Seal wanted for the strainer well under a spraying drone's tank. The well's mouth is a flat ring, 28.9 mm inside and 36 mm outside. A screw cap with a flat face closes it and comes to rest 1.2 mm above the mouth. The cap's face has openings from 36.4 mm diameter outward, which the seal mustn't reach.

A strainer of 27.2 mm outside diameter, with a soft rubber bead of 28.6 mm at its foot, stands in the middle, 1 mm proud of the mouth, and is pulled out through the seal for cleaning. The cap is opened by hand several times a day, so the seal has to slide under it and spring back. Inside are water, pesticides and liquid fertiliser at about 0.045 bar. One goes in each drone and they will be sold as spares; plan for 20,000 a year plus those.

A flat ring is enough at 0.045 bar, and it can be cut from sheet with a steel-rule die. A moulded O-ring would need a groove, which neither mouth nor cap has.

The sheet is 1.5 mm thick. Closed to 1.2 mm it is squeezed by a fifth, enough to seal on moulded faces without making the cap hard to turn.

The outside is 34 mm, which puts 2.55 mm of width on the mouth. Squeezed by a fifth, the seal spreads to about 34.6 mm and stays 0.9 mm a side clear of the cap's openings. An outside of 35.6 mm would cover the mouth almost to its edge, but its 3.35 mm of width there would spread to about 4.2 mm, some 0.4 mm a side: the seal would just reach the openings, and run into them if it lay off centre. The bore is 28 mm: it overhangs the mouth's inner edge slightly, so that edge stays covered even if the seal lies a little off centre. It clears the 27.2 mm strainer, whose soft bead squeezes past.

EPDM suits water, fertiliser and most water-based sprays, and recovers well after being squeezed. Oil-based mixtures would swell it, so it is treated as a wearing part.

The part in CadQuery (millimetres):

```python
"""Strainer gasket."""

import cadquery as cq

STRAINER_GASKET = (34, 28, 1.5)  # squeezed, it spreads to 34.6 outside; the cap's openings start at 36.4


def ring(outside, bore, height):
    return cq.Workplane("XY").circle(outside / 2).circle(bore / 2).extrude(height)


result = ring(*STRAINER_GASKET)
```
